This piece holds a ball screw's rotary nut above two belt pulleys in a robot's outer arm. Heights count from the deck it stands on, positions from the screw's axis; -x is to the rear.
- Deck: M5 screws from below on Ø103, at ±35° and ±110°; 5 mm dowels on Ø103 at ±72°.
- Nut: fixed ring Ø56, flange Ø72 seated at height 109, six M4 screws on Ø64. The shaft sets the nut's final place sideways, within 0.2 mm.
- Lower belt: 25 wide, middle at 36, Ø79 over its back. Upper belt: 15 wide, middle at 78, pulley Ø57. Both run off to the rear.
- Two posts for a cover stand at (-48, ±24), height 109, on M4 threads.
- Loads on the nut's ring: 1.2 kN along the axis in work, 12 kN downward in a fall.
- 500 a year.

Both belts leave to the rear, so the support can't be a closed tube. I make it a tower whose rear is open from the foot to a 10 mm top plate. It is sand cast in A356 round one core, which forms room and window together; milling this from solid would waste most of the block.

The wall is just under 5 mm and spans about 210° of arc. A 12 kN fall acts some 24 mm off that arc's centroid. Compression and bending add up to about 55 MPa at the window's edges, modest for this alloy. Those edges are blunted by the core. The room stays 3 mm clear of the lower belt, so it can be left as cast.

The nut's bore is 56.6, which leaves 0.3 mm all round, so the nut can be screwed down where the shaft puts it. One dowel has a round hole, the other a 5.3 by 5 slot pointing at it, so small errors in spacing don't bind. One broad ear carries both posts.

The part in CadQuery (millimetres):

```python
"""Nut support."""

import math
import cadquery as cq

STOCK = 2  # machining stock on the castings
EDGE = 0.5  # lead-in on bores and spigots


def polar(d, angles):
    return [(d / 2 * math.cos(math.radians(a)), d / 2 * math.sin(math.radians(a))) for a in angles]


def both(points):
    """The points and their twins across y = 0."""
    return [(x, side * y) for x, y in points for side in (1, -1)]


NUT_RING_D = 56
NUT_BOLTS = polar(64, range(30, 390, 60))
SUPPORT_H = 109
SUPPORT_TOP = 10
SUPPORT_FOOT = (56, 10)
SUPPORT_R = 48
SUPPORT_ROOM_R = 43.5  # room and window are left as cast, 3 clear of the lower belt
SUPPORT_WINDOW = 83
SUPPORT_JAMBS = both([(-21.5, 42.5)])
SUPPORT_BORE = NUT_RING_D + 0.6  # the screw nut floats in it, and is screwed down where the shaft puts it
SUPPORT_PCD = 103
SUPPORT_BOLTS = both(polar(SUPPORT_PCD, (35, 110)))
SUPPORT_DOWELS = both(polar(SUPPORT_PCD, [72]))
SUPPORT_SLOT = (5.3, 5)  # length and width: the second dowel stands in a slot that points at the first
POSTS = both([(-48, 24)])


def turned(points):
    """A solid turned about z, from (radius, height) corners."""
    return cq.Workplane("XZ").polyline(points).close().revolve(360, (0, 0, 0), (0, 1, 0))


def oblong(x0, x1, y0, y1, r):
    corners = [(x0, y0), (x1, y0), (x1, y1), (x0, y1), (x0, y0)]
    return cq.Sketch().polygon(corners).vertices().fillet(r).reset()


def drill(z, points, d, depth):
    """Pins that cut like holes, standing on height z."""
    return cq.Workplane("XY", origin=(0, 0, z)).pushPoints(points).circle(d / 2).extrude(depth)


def support_pattern():
    """The screw nut's support as cast, before its core: a foot, a tower and one broad ear for both cover posts."""
    (foot_r, foot_h), top, (ear_x, ear_y) = SUPPORT_FOOT, SUPPORT_H + STOCK, POSTS[0]
    ear_z = SUPPORT_H - SUPPORT_TOP - 1
    ears = (
        cq.Workplane("XY", origin=(0, 0, ear_z))
        .placeSketch(oblong(ear_x - 7.5, 0, -ear_y - 7.5, ear_y + 7.5, 7))
        .extrude(top - ear_z, taper=2)
    )
    tower = turned([(0, -STOCK), (foot_r + STOCK, -STOCK), (foot_r + STOCK - 0.3, foot_h), (SUPPORT_R + 0.8, foot_h),
                    (SUPPORT_R, foot_h + 2), (SUPPORT_R - 2.3, top), (0, top)])
    return tower.union(ears)


def support_core(prints=20):
    """The room for the pulleys, the window for the belts, and the hole for the nut."""
    under, nut = SUPPORT_H - SUPPORT_TOP, NUT_RING_D / 2 - STOCK
    sections = [
        oblong(-SUPPORT_FOOT[0] - 12 - d, 0, -SUPPORT_WINDOW / 2 - d, SUPPORT_WINDOW / 2 + d, 3)
        .moved(cq.Location(cq.Vector(0, 0, z)))
        for z, d in ((-prints, -0.5), (-STOCK, 0.7), (under, -1.4))
    ]
    window = cq.Workplane("XY").placeSketch(*sections).loft(ruled=True)
    room = turned([(0, -prints), (SUPPORT_ROOM_R - 1.2, -prints), (SUPPORT_ROOM_R, -STOCK), (SUPPORT_ROOM_R - 2.2, under - 3),
                   (SUPPORT_ROOM_R - 3.2, under - 0.9), (SUPPORT_ROOM_R - 5.3, under), (nut, under),
                   (nut - 1, SUPPORT_H + prints), (0, SUPPORT_H + prints)])
    core = room.union(window)
    for x, y in SUPPORT_JAMBS:  # blunts the window's edges
        jamb = cq.Solid.makeCone(9.5, 7.5, under - SUPPORT_FOOT[1], pnt=cq.Vector(x, y, SUPPORT_FOOT[1]))
        core = core.union(cq.Workplane(obj=jamb))
    return core


def make_nut_support():
    nut, (foot_r, foot_h), under = SUPPORT_BORE / 2, SUPPORT_FOOT, SUPPORT_H - SUPPORT_TOP
    faced = cq.Workplane("XY").box(4 * SUPPORT_R, 4 * SUPPORT_R, SUPPORT_H, centered=(True, True, False))
    rim = cq.Workplane("XY").circle(2 * foot_r).circle(foot_r).extrude(foot_h + 1)
    bore = turned([(0, 50), (nut, 50), (nut, SUPPORT_H - EDGE), (nut + EDGE, SUPPORT_H), (0, SUPPORT_H)])
    dowel_slot = cq.Workplane("XY").pushPoints(SUPPORT_DOWELS[1:]).slot2D(*SUPPORT_SLOT, 90).extrude(foot_h)
    return (
        support_pattern()
        .cut(support_core())
        .intersect(faced)
        .cut(rim)
        .cut(bore)
        .cut(drill(0, SUPPORT_BOLTS, 5, foot_h))  # foot
        .cut(drill(0, SUPPORT_DOWELS[:1], 5, foot_h))  # dowel
        .cut(drill(under, NUT_BOLTS, 4, SUPPORT_TOP))  # screw nut
        .cut(drill(under, POSTS, 4, SUPPORT_TOP))  # cover posts
        .cut(dowel_slot)
    )


result = make_nut_support()
```
